A globe's ball turns on a pin at its north pole. The user pulls this pin by hand, without tools, to change the bulb, and pushes it back until it clicks.

Distances are from the ball's centre along the axis. A steel strip lies from 169 to 173 mm, with a 5.8 mm hole. Between strip and ball hangs a loose collar. Four springy fingers inside it form a funnel, from 5.8 mm wide at the top to 4.6 mm at their tips, at 162.5 mm. Your pin must catch behind those tips and let go at about 25 N. The ball's hub has a 4.8 mm bore from 155.2 to 160.2 mm.

The ball presses sideways with up to 21 N. Under the same load the strip springs outward by up to 11 mm and takes the pin along; the pin must not leave the hub. It shows on top of the globe. Make 30,000 a year.

Sliding, snapping and running dry all suit acetal, injection moulded in black.

The plain journal is 4.5 mm thick and ends 30 mm below the strip's outer face, at 143 mm. Drawn out by 11 mm it ends at 154 mm, still through the hub. The side load then acts about 16 mm from the narrowest place: 21 x 16 / 9 mm³ = 37 MPa, against a yield near 65.

A parallel neck, 5.6 mm thick and 4 mm long, fills the strip's hole and hands it the side load. Below it the pin narrows to a waist, then swells to a 5.3 mm bead. The bead's upper face slopes at 45 degrees, so that it holds but lets go by hand; the 25 N is to be tested. A longer slope below eases it in. Two slides in the tool form the waist.

The rounded head, 14 mm across and 6.5 mm high, gives fingers a grip. It is hollow with four 1 mm ribs, to avoid a thick lump that would sink.

CAD program (CadQuery, mm):

```python
"""North pin. Its origin is on the strip's outer face, 173 mm from the ball's centre, with z away from the ball."""

import math
import cadquery as cq

DRAFT = 0.5  # degrees, on the hollow, its ribs, the neck's root inside the head and the journal
SLOPE = math.tan(math.radians(DRAFT))
ARC_T = 4
NORTH_HOLE = 5.8
PIN_HEAD_D, PIN_HEAD_H, PIN_HEAD_ROUND = 14, 6.5, 4.5
PIN_HOLLOW_D, PIN_CROWN, PIN_RIB, PIN_RIB_ANGLE = 9, 2, 1, 30  # the head is hollow, and four ribs tie it to the neck
PIN_NECK_D, PIN_NECK_L = NORTH_HOLE - 0.2, ARC_T  # a parallel seat, which hands the ball's side load to the strip
PIN_D, PIN_L, PIN_POINT = 4.5, 30, 0.6  # plain journal, which stays in the ball when the strip springs open
BEAD_Z, BEAD_H, BEAD_LEAD = -10.5, 0.4, 1.2  # the bead holds at 45 degrees, and lets go at a pull of about 25 N

r, neck, ceiling = PIN_D / 2, PIN_NECK_D / 2, PIN_HEAD_H - PIN_CROWN
journal = BEAD_Z - BEAD_H - BEAD_LEAD

head = cq.Workplane("XY").circle(PIN_HEAD_D / 2).extrude(PIN_HEAD_H).edges(">Z").fillet(PIN_HEAD_ROUND)

# the hollow, less the ribs
hollow = (
    cq.Workplane("XZ")
    .polyline([(0, 0), (PIN_HOLLOW_D / 2, 0), (PIN_HOLLOW_D / 2 - SLOPE * ceiling, ceiling), (0, ceiling)])
    .close()
    .revolve(360, (0, 0, 0), (0, 1, 0))
    .edges(">Z")
    .fillet(PIN_RIB / 2)
)
rib_foot = PIN_RIB / 2 - SLOPE * ceiling
rib = (
    cq.Workplane("YZ")
    .polyline([(-rib_foot, 0), (rib_foot, 0), (PIN_RIB / 2, ceiling), (-PIN_RIB / 2, ceiling)])
    .close()
    .extrude(PIN_HEAD_D / 2, both=True)
)
for angle in (-PIN_RIB_ANGLE, PIN_RIB_ANGLE):
    hollow = hollow.cut(rib.rotate((0, 0, 0), (0, 0, 1), angle))

# neck, waist, bead and journal
shank = (
    cq.Workplane("XZ")
    .polyline([
        (0, ceiling), (0, -PIN_L), (r - SLOPE * (PIN_L + journal), -PIN_L), (r, journal), (r + BEAD_H, BEAD_Z - BEAD_H), (r, BEAD_Z),
        (neck, -PIN_NECK_L), (neck, 0), (neck + SLOPE * ceiling, ceiling),
    ])
    .close()
    .revolve(360, (0, 0, 0), (0, 1, 0))
    .faces("<Z")
    .edges()
    .chamfer(PIN_POINT)
)

result = head.cut(hollow).union(shank)
```
